Design the driving member of a 75 to 1 reduction. It sits on a motor shaft of 3 mm diameter, with a straight knurl of 3.06 mm from 19.1 to 24.1 mm from the motor's face; a bearing housing begins at 41.4 mm. The plastic wheel it drives has 75 right-hand teeth of module 0.8 and 20° pressure angle, leaning 5.74°, each 1.43 mm thick at the pitch radius of 30.15 mm. The wheel's axis crosses 34.2 mm away, 26.5 mm from the motor's face. The speed is 5,600 rpm in grease, with up to 0.047 N m and 70 N of end thrust. It must go on over the free end of the shaft. 100,000 a year are needed.

Seventy-five to one from 75 teeth means a single start. A pitch diameter of 8 mm fits the 34.2 mm centre distance and gives the lead angle of 5.74°, with a lead of 2.53 mm.

The wheel's teeth are thick because plastic is the weaker partner, so the thread gives way: it is 0.96 mm thick at the pitch line, which leaves 0.13 mm of backlash where the pitch lines touch, at 34.15 mm between the axes, and 0.17 mm at the actual 34.2 mm. Brass C360 carries that easily, runs well on greased plastic, and is turned and threaded from bar in one chucking.

Contact covers only about 4 mm of length. The 16 mm body gives that with whole threads on both sides, and covers the 5 mm knurl. The outside is 9.6 mm and the root 6 mm, so 1.5 mm of wall remains over the bore.

The 3 mm bore slides along the plain shaft and grips only on the knurl. A 0.3 mm countersink at the leading end starts it there. Chamfers of 1.1 mm take off the thin ends of the thread.

The part in build123d (millimetres):

```python
"""Worm. Single start, right hand, along z; z = 0 is its middle, 26.5 mm from the motor's face. Its +z end goes first: it slides along the plain shaft and is pressed only over the knurl."""

import math
from build123d import *

MODULE = 0.8
PRESSURE_ANGLE = 20
THICKEN = 0.3  # tooth thickness that the brass worm gives up to the acetal wheel
WORM_PITCH_D, WORM_L, WORM_CHAMFER, WORM_LEAD_IN = 8, 16, 1.1, 0.3
LEAD_ANGLE = math.degrees(math.asin(MODULE / WORM_PITCH_D))
LEAD = math.pi * MODULE / math.cos(math.radians(LEAD_ANGLE))
WORM_D, WORM_ROOT_D = WORM_PITCH_D + 2 * MODULE, WORM_PITCH_D - 2.5 * MODULE
MOTOR_SHAFT = 3


def tan(angle):
    return math.tan(math.radians(angle))


root, over = LEAD / 2 + THICKEN - 2.5 * MODULE * tan(PRESSURE_ANGLE), WORM_D / 2 + 0.1
mouth, turns = root + 2 * (over - WORM_ROOT_D / 2) * tan(PRESSURE_ANGLE), math.ceil(WORM_L / 2 / LEAD)
with BuildSketch(Plane.XZ) as gap:
    Polygon((WORM_ROOT_D / 2, -root / 2), (over, -mouth / 2), (over, mouth / 2), (WORM_ROOT_D / 2, root / 2), align=None)
with BuildPart() as turn:
    sweep(gap.sketch, Edge.make_helix(LEAD, LEAD, WORM_PITCH_D / 2), is_frenet=True)
with BuildPart() as worm:
    Cylinder(WORM_D / 2, WORM_L, rotation=(0, 0, 90))
    chamfer(worm.edges().filter_by(GeomType.CIRCLE), WORM_CHAMFER)
    for k in range(-turns - 1, turns + 1):
        with Locations((0, 0, k * LEAD)):
            add(turn.part, mode=Mode.SUBTRACT)
    with Locations((0, 0, WORM_L / 2)):
        CounterSinkHole(MOTOR_SHAFT / 2, MOTOR_SHAFT / 2 + WORM_LEAD_IN, counter_sink_angle=90)

result = worm.part
```
